An oil-filled case carries a robot's hollow forearm and its gears. The forearm's axis is x, and sideways positions (y, z) count from it. The case bolts to a housing at x = 76 with nine M6 screws from behind, and one M8 runs forward to back into the housing's wall at (-44, -124). Two 80 x 100 x 10 mm bearings begin at x = 146 and 160, followed by a 100 mm seal, 9 wide. The forearm's body starts at x = 186. Inside, a 144 mm wheel turns between x = 106 and 123, and two shafts with 60 mm wheels end in 22 mm bearings from x = 127 to 133, at (-10.1, -82.6) and (26.2, -92). A motor's 19 mm pinion drives the second shaft's wheel; it comes in from behind at (56.9, -113.5) and ends at x = 87.5. The forearm holds 10 kg at x = 740, and its gearing peaks at 100 N m. Oil must be filled, seen and drained from outside. The case also carries a guard on two M5 screws at its side, a cable clamp on two and an earth lead on one below, and equipment on its top and nose. Build 3,000 a year for a dusty welding cell.

The payload's moment at the bearings is 98 N x 0.58 m = 57 N m, before the forearm's own weight. One casting holds both bearings, with a 4 mm shoulder between their outer rings from x = 156 to 160. One seat is bored from the joint side and the other from the nose, which ends at x = 184, 2 mm short of the forearm's body.

A356-T6 is sand-cast with the gear room cored. The room is 150 mm across, 3 mm clear of the wheel all round, and two 66 mm pockets clear the smaller wheels by the same. Outside, the case is eight-sided and tapers towards the nose.

The M6 threads stand in the rim round the gear room, and a foot below takes the long M8. Two reamed holes fix the case to its housing, because the shafts have a bearing in each. Plugs sit at top, side and bottom, with a sight glass on the side.

The part in FreeCAD (millimetres):

```python
"""Gear case. J4 is the forearm's axis; it runs along x at y = 0, z = 200."""

import math
import FreeCAD as App
import Part
from FreeCAD import Vector

ELBOW_RISE = 200
DRAFT, STOCK, LEAD_IN = 1.3, 2, 0.5  # flat sides of castings lean from a parting line by this draft
GRIP = 0.008
PITCH = {2: 0.4, 2.5: 0.45, 3: 0.5, 4: 0.7, 5: 0.8, 6: 1, 8: 1.25, 10: 1.5, 12: 1.75, 16: 2}
CLEAR = {2: 2.4, 2.5: 2.9, 3: 3.4, 4: 4.5, 5: 5.5, 6: 6.6, 8: 9, 10: 11, 16: 18}
BEARINGS = {"6900": (10, 22, 6), "71816": (80, 100, 10)}
SMALL_MOTOR_CIRCLE = 58
MOTOR_PINION, J4_IDLER, J4_PINION, J4_WHEEL = (1, 17), (1, 58), (1.5, 17), (1.5, 94)  # module, teeth


class ELBOW:
    plate, foot = (62, 76), (62, 92, 180)
    crown, nose, floor, chamber = 131, 184, 126, 150
    hole_radius, screw_radius = 58.5, 83
    bearings = (146, 160)
    shaft_angles = (263, -14.5, -35)
    guard_y, motor_turn = 88, -15


X, Y, Z = Vector(1, 0, 0), Vector(0, 1, 0), Vector(0, 0, 1)


def polar(radius, angle):
    return radius * math.cos(math.radians(angle)), radius * math.sin(math.radians(angle))


def evenly(count, first=0):
    return [first + 360 * k / count for k in range(count)]


def on(axis, level, points):
    """Points (u, v) on a plane across that axis: (y, z) for X, (x, z) for Y, (x, y) for Z."""
    u, v = (Y, Z) if axis.x else (X, Z) if axis.y else (X, Y)
    return [axis * level + u * p[0] + v * p[1] for p in points]


def circle(radius, angles, centre=(0, 0)):
    return [(centre[0] + u, centre[1] + v) for u, v in (polar(radius, a) for a in angles)]


def rectangle(u0, u1, v0, v1, r=0):
    return [(u0, v0, r), (u1, v0, r), (u1, v1, r), (u0, v1, r)]


def radii(points):
    return [p[2] if len(p) > 2 else 0 for p in points]


def inset(points, by):
    """The outline moved inward; corner radii follow."""
    flat = [Vector(p[0], p[1], 0) for p in points]
    turn = math.copysign(1, sum(a.cross(b).z for a, b in zip(flat, flat[1:] + flat[:1])))
    out = []
    for k, (p, r) in enumerate(zip(flat, radii(points))):
        a, b = (p - flat[k - 1]).normalize(), (flat[(k + 1) % len(flat)] - p).normalize()
        q = p + Z.cross(a + b) * (turn * by / (1 + a.dot(b)))
        out.append((q.x, q.y, r and max(r - by * math.copysign(1, turn * a.cross(b).z), 0.6)))
    return out


def rounded(corners, rs):
    """A closed wire through the corners, each rounded to its radius."""
    arcs = []
    for k, (p, r) in enumerate(zip(corners, rs)):
        if not r:
            arcs.append((p, None, p))
            continue
        a, b = (corners[k - 1] - p).normalize(), (corners[(k + 1) % len(corners)] - p).normalize()
        half = a.getAngle(b) / 2
        reach = r / math.tan(half)
        arcs.append((p + a * reach, p + (a + b).normalize() * (r / math.sin(half) - r), p + b * reach))
    edges = []
    for (start, mid, end), following in zip(arcs, arcs[1:] + arcs[:1]):
        if mid is not None:
            edges.append(Part.Arc(start, mid, end).toShape())
        if (end - following[0]).Length > 1e-6:
            edges.append(Part.LineSegment(end, following[0]).toShape())
    return Part.Wire(edges)


def outline(axis, level, points):
    return rounded(on(axis, level, points), radii(points))


def lofted(axis, sections):
    """A faceted body through sections (level, outline)."""
    return Part.makeLoft([outline(axis, level, points) for level, points in sections], True, True)


def prism(axis, points, start, end):
    return Part.Face(outline(axis, start, points)).extrude(axis * (end - start))


def drafted(axis, points, start, end, parting, edges=(0, 0), draft=DRAFT):
    """An outline drawn both ways from the parting, with draft; edges: radii round its two ends."""
    slope = math.tan(math.radians(draft))
    levels = sorted({start, end, min(max(parting, start), end)})
    body = lofted(axis, [(level, inset(points, abs(level - parting) * slope)) for level in levels])
    for level, r in zip((start, end), edges):
        if r:
            body = body.makeFillet(r, [e for e in body.Edges if abs(e.CenterOfMass.dot(axis) - level) < 1e-4])
    return body


def frame(origin, way):
    """A place whose z points along way."""
    across = Y if way.x else X
    return App.Placement(origin, App.Rotation(across, way.cross(across), way, "ZXY"))


def rod(origin, way, d, length):
    return Part.makeCylinder(d / 2, length).transformed(frame(origin, way).toMatrix())


def spun(points):
    corners = on(Y, 0, points)
    return Part.Face(Part.makePolygon(corners + corners[:1])).revolve(Vector(0, 0, 0), Z, 360)


def tip_diameter(gear):
    module, teeth = gear
    return module * (teeth + 2)


def centres(a, b):
    return a[0] * (a[1] + b[1]) / 2


POINT = math.tan(math.radians(20))


def turned(way, spots, section):
    tool = spun(section)
    return [tool.transformed(frame(spot, way).toMatrix()) for spot in spots]


def drilled(way, spots, d, depth):
    r = d / 2
    return turned(way, spots, [(0, 0.01), (r, 0.01), (r, -depth), (0, -depth - r * POINT)])


def tapped(way, spots, thread, depth, pitch=None):
    pitch = pitch or PITCH[thread]
    r, core, deep = thread / 2, round(thread - pitch, 1) / 2, depth + 2.5 * pitch
    return turned(way, spots, [(0, 0.01), (r, 0.01), (r, -depth), (core, -depth), (core, -deep), (0, -deep - core * POINT)])


def plug_hole(way, spots, thread, depth):
    """For a screw plug DIN 906."""
    return tapped(way, spots, thread, depth, pitch=1)


def reamed(way, spots, d, depth):
    r = d / 2
    return turned(way, spots, [(0, 0.01), (r, 0.01), (r, -depth), (r - 0.1, -depth), (r - 0.1, -depth - 1), (0, -depth - 1 - r * POINT)])


def pocket(way, spots, d, depth, above=0):
    r, top = d / 2, above + 0.01
    return turned(way, spots, [(0, top), (r, top), (r, -depth), (0, -depth)])


def seat(way, spots, d, depth):
    """A finished bore with a lead-in."""
    r, top = d / 2, 0.01
    return turned(way, spots, [(0, top), (r + LEAD_IN + top, top), (r, -LEAD_IN), (r, -depth), (0, -depth)])


def faced(way, corners, above=STOCK + 1, cutter=20):
    """A flat inside the corners, as a cutter of that size leaves it."""
    return [Part.Face(rounded(corners, [cutter / 2] * len(corners))).extrude(way * above)]


J4_AXIS = (0, ELBOW_RISE)
J4_LAST_SHAFT = circle(centres(J4_PINION, J4_WHEEL), ELBOW.shaft_angles[:1], J4_AXIS)[0]
J4_FIRST_SHAFT = circle(centres(MOTOR_PINION, J4_IDLER), ELBOW.shaft_angles[1:2], J4_LAST_SHAFT)[0]
J4_MOTOR = circle(centres(MOTOR_PINION, J4_IDLER), ELBOW.shaft_angles[2:], J4_FIRST_SHAFT)[0]


def square(half, centre=(0, 0), r=0):
    return rectangle(centre[0] - half, centre[0] + half, centre[1] - half, centre[1] + half, r)


def crown(top, side, flat, shoulder, r):
    """The eight-sided gear case, seen along J4."""
    half = [(side, shoulder), (flat, top), (-flat, top), (-side, shoulder)]
    return [(u, ELBOW_RISE + v, r) for u, v in half + [(u, -v) for u, v in half[::-1]]]


ELBOW_CROWN, ELBOW_NOSE = crown(88, 87, 37, 33, 7), crown(65, 64, 30, 26, 7)
ELBOW_NECK = [(-56, 170, 3), (-56, ELBOW.foot[0] + 2, 8), (ELBOW.guard_y - 4, ELBOW.foot[0] + 2, 8), (ELBOW.guard_y - 4, 112, 8), (68, 136, 14), (68, 170, 3)]
J4_MOTOR_PAD = [(*p, 6) for p in circle(SMALL_MOTOR_CIRCLE / 2 + 10, evenly(4, 45 + ELBOW.motor_turn), J4_MOTOR)]
GEAR_CASE_SCREWS = [*circle(ELBOW.screw_radius, (21, 67, 113, 159, 201, 339), J4_AXIS), (72, 119), (-20, 73), (5, 73)]
WALL_SCREW = Vector(126, -44, 76)  # from the gear case's foot straight into the housing's wall
GEAR_CASE_DOWELS = [(-48, 98), (48, 66)]
GEAR_CASE_FIXTURE_HOLES = [(WALL_SCREW.y, WALL_SCREW.z), (78, 70)]  # for the screws that hold it on the mill
GUARD_SCREWS = [(90, 78), (116, 78)]
ELBOW_CLAMP_SCREWS, ELBOW_EARTH = [(132, -20), (148, -20)], Vector(152, 20, ELBOW.foot[0] + 3)
J4_SHAFTS = [J4_FIRST_SHAFT, J4_LAST_SHAFT]


def gear_case_body():
    back, (bottom, top, toe) = ELBOW.plate[1] - STOCK, ELBOW.foot
    foot = rectangle(-58, ELBOW.guard_y + 2, bottom - 1, top, 6)
    case = lofted(X, [(back, ELBOW_CROWN), (ELBOW.crown, inset(ELBOW_CROWN, 1.5)), (ELBOW.nose - 5, ELBOW_NOSE), (ELBOW.nose + STOCK, inset(ELBOW_NOSE, 0.3))])
    case = case.fuse(lofted(X, [(back, ELBOW_NECK), (ELBOW.crown + 3, inset(ELBOW_NECK, 1.5)), (ELBOW.crown + 14, inset(ELBOW_NECK, 9))]))
    case = case.fuse(drafted(X, foot, back, toe, back).common(
        prism(Z, [(0, -70), (toe - 40, -70), (toe - 1, -32, 8), (toe - 1, 56, 8), (toe - 44, 100), (0, 100)], 40, 110)))
    case = case.fuse(drafted(X, J4_MOTOR_PAD, back, 96, back, (0, 3)))
    case = case.fuse(drafted(X, rectangle(-TOP_PAD[0], TOP_PAD[0], GEAR_CASE_TOP - 18, GEAR_CASE_TOP + STOCK + 1, 2), back, TOP_PAD[1], back, (0, 1.2)))
    case = case.fuse(drafted(X, rectangle(74, 91, ELBOW_RISE + 6, ELBOW_RISE + 34, 6), back, 132, back, (0, 5)))  # oil gauge boss
    return case.removeSplitter()


def gear_case_rooms():
    start, floor = ELBOW.plate[1] - 5, ELBOW.floor - STOCK

    def around(centre, d, end):
        return rod(on(X, start, [centre])[0], X, d, end - start)

    return [around(J4_AXIS, ELBOW.chamber, floor + STOCK), around(J4_AXIS, 88, ELBOW.nose + 5), around(J4_MOTOR, 26, 90),
            *(around(shaft, tip_diameter(J4_IDLER) + 6, floor) for shaft in J4_SHAFTS)]


GEAR_CASE_TOP, TOP_PAD = ELBOW_RISE + 90, (33, 135)  # the raised pad for equipment: half width, front
TOP_HOLES = [(x, y) for x in (84, 125) for y in (-25, 25)]
TOP_PLUG, OIL_GAUGE, SIDE_PLUG = (119, 0), (116, ELBOW_RISE + 20), (90, ELBOW_RISE - 14)
DRAIN_PLUG = Vector(108, round(J4_FIRST_SHAFT[0]), ELBOW.foot[0] + 3)
GEAR_CASE_CUTS = [
    # joint face
    faced(-X, on(X, ELBOW.plate[1], rectangle(-118, 120, 25, 320)), cutter=50),
    # bearing bosses
    pocket(-X, on(X, ELBOW.floor, J4_SHAFTS), 34, 0, STOCK + 1),
    # shaft bearings
    seat(-X, on(X, ELBOW.floor, J4_SHAFTS), BEARINGS["6900"][1] - GRIP, 7),
    # bearing reliefs
    pocket(-X, on(X, ELBOW.floor + 7, J4_SHAFTS), 16, 1.5),
    # rear bearing
    seat(-X, on(X, ELBOW.floor, [J4_AXIS]), BEARINGS["71816"][1] - GRIP, ELBOW.bearings[0] + 10 - ELBOW.floor),
    # dowels
    reamed(-X, on(X, ELBOW.plate[1], GEAR_CASE_DOWELS), 5, 9),
    # housing screws
    tapped(-X, on(X, ELBOW.plate[1], GEAR_CASE_SCREWS), 6, 18),
    # wall screw and fixture holes
    drilled(-X, on(X, ELBOW.plate[1], GEAR_CASE_FIXTURE_HOLES), CLEAR[8], 100),
    # wall screw well
    pocket(X, [WALL_SCREW], 14, 0, 50),
    # nose
    faced(X, on(X, ELBOW.nose, square(78, J4_AXIS))),
    # front bearing
    seat(X, on(X, ELBOW.nose, [J4_AXIS]), BEARINGS["71816"][1] - GRIP, ELBOW.nose - ELBOW.bearings[1]),
    # shoulder
    pocket(X, on(X, ELBOW.bearings[1], [J4_AXIS]), 93, 5),
    # equipment holes
    tapped(X, on(X, ELBOW.nose, circle(ELBOW.hole_radius, evenly(8), J4_AXIS)), 4, 7),
    # top pad
    faced(Z, on(Z, GEAR_CASE_TOP, rectangle(55, 150, -55, 55)), 4),
    # equipment holes
    tapped(Z, on(Z, GEAR_CASE_TOP, TOP_HOLES), 5, 7),
    # oil plug
    plug_hole(Z, on(Z, GEAR_CASE_TOP, [TOP_PLUG]), 10, 18),
    # guard face
    faced(Y, on(Y, ELBOW.guard_y - 1, rectangle(55, 165, 45, 106)), 4),
    # guard screws
    tapped(Y, on(Y, ELBOW.guard_y - 1, GUARD_SCREWS), 5, 9),
    # cable clamp pad
    faced(-Z, on(Z, ELBOW.foot[0] + 3, rectangle(60, 196, -80, -6)), 4),
    # earth pad
    faced(-Z, on(Z, ELBOW.foot[0] + 3, rectangle(120, 172, -36, 52)), 4),
    # cable clamp and earth screws
    tapped(-Z, [*on(Z, ELBOW.foot[0] + 3, ELBOW_CLAMP_SCREWS), ELBOW_EARTH], 5, 11),
    # drain plug seat
    pocket(-Z, [DRAIN_PLUG], 16, 0, 5),
    # drain plug
    plug_hole(-Z, [DRAIN_PLUG], 10, 13),
    # gauge seat
    pocket(Y, on(Y, 88, [OIL_GAUGE]), 22, 0, 4),
    # oil gauge
    tapped(Y, on(Y, 88, [OIL_GAUGE]), 16, 20, pitch=1.5),
    # plug seat
    pocket(Y, on(Y, 85.5, [SIDE_PLUG]), 16, 0, 3),
    # side plug
    plug_hole(Y, on(Y, 85.5, [SIDE_PLUG]), 10, 15),
]

case = gear_case_body().cut(gear_case_rooms())
for tools in GEAR_CASE_CUTS:
    case = case.cut(tools)

result = case.removeSplitter()
Part.show(result)
```
